Four of these plates, in two pairs, hold the hinge pins of a vehicle that steers by folding. Datum is the hinge axis, with y forward. Each plate is welded edge-on to a back plate at y -290, 436 mm wide.

- Hinge pin: 60 mm at the origin; its head is held by two M12 screws at x ±46.
- Upper pair: cylinder pins of 40 mm at x ±270, y 0, each kept by an M10 screw 33 mm behind it.
- Lower pair: a locking bar on 40 mm pins, pivoting at (-270, 0) and stowed at (-249, -245); the keeper screws are M10, 33 mm behind the first and ahead of the second.
- Lower pair: must meet flat stops at y 220, x ±207, when folded 40°.

The cylinders push with 114 kN and pull with 79 kN, which twists a pair by 52 kN m. 48 plates a year.

One shape serves all four places, so there is one blank to cut and no wrong plate to weld in. It is 25 mm S355, laser cut with the pin holes undersize. The holes are bored in line after welding, because welding would pull finished holes apart.

Half of the 52 kN m reaches each plate. At the 410 mm wide root that gives 26 kN m / (25 x 410² / 6) = 37 MPa. A cylinder pin presses on its hole with 57 kN / (40 x 25) = 57 MPa.

The wings round the cylinder pins have a 46 mm radius. At 40° of fold the pin centre is 270 x sin 40° = 174 mm forward, so the wing's edge arrives at the stops' 220 mm. The ears for the stowed bar are mirrored, which keeps the plate symmetrical, and the outline runs straight between its rounds.

The model, in CadQuery:

```python
"""Fork plate. The four plates are alike: the upper pair carries the cylinders, the lower one the lock bar."""

import math
import cadquery as cq

WHEELBASE = 2800
HINGE_Y = WHEELBASE / 2
YOKE_Y = 1050
YOKE_T = 60
FORK_T = 25
FORK_ROOT = 205
BOSS_R = 85
WING_R = 46
LEVER = 270
BALL_BORE = 60
HINGE_KEEPER = 46
RAM_PIN_D = 40
RAM_KEEPER = 33
LOCK_L = 246
LOCK_EAR_R = 42
LOCK_STOWED = 5


def sin(angle):
    return math.sin(math.radians(angle))


def cos(angle):
    return math.cos(math.radians(angle))


def both_sides(corners):
    """A half outline and its image across the second axis."""
    return [*corners, *[(-c[0], *c[1:]) for c in reversed(corners) if c[0]]]


def belt(plane, *circles):
    """The outline round circles (x, y, radius), taken anticlockwise."""
    ways = [math.degrees(math.atan2(b[1] - a[1], b[0] - a[0]) - math.acos((a[2] - b[2]) / math.dist(a[:2], b[:2]))) for a, b in zip(circles, circles[1:] + circles[:1])]
    for k, (x, y, radius) in enumerate(circles):
        before, after = ways[k - 1], ways[k]
        turn = (after - before) % 360
        start, middle, end = [(x + radius * cos(a), y + radius * sin(a)) for a in (before, before + turn / 2, after)]
        plane = plane.lineTo(*start) if k else plane.moveTo(*start)
        if radius:
            plane = plane.threePointArc(middle, end)
    return plane.close()


LOCK_EAR = (-LEVER + LOCK_L * sin(LOCK_STOWED), -LOCK_L * cos(LOCK_STOWED))

root, (ear_x, ear_y) = YOKE_Y + YOKE_T - HINGE_Y, LOCK_EAR
fork = (
    belt(
        cq.Workplane("XY", origin=(0, 0, -FORK_T / 2)),
        *both_sides([(FORK_ROOT, root, 0), (-ear_x, ear_y, LOCK_EAR_R), (LEVER, 0, WING_R), (0, 0, BOSS_R)]),
    )
    .pushPoints([(0, 0)])
    .circle(BALL_BORE / 2)
    .pushPoints(both_sides([(LEVER, 0), LOCK_EAR]))
    .circle(RAM_PIN_D / 2)
    .pushPoints([(-HINGE_KEEPER, 0), (HINGE_KEEPER, 0)])
    .circle(12 / 2)
    .pushPoints(both_sides([(LEVER, -RAM_KEEPER), (ear_x, ear_y + RAM_KEEPER)]))
    .circle(10 / 2)
    .extrude(FORK_T)
)

result = fork
```
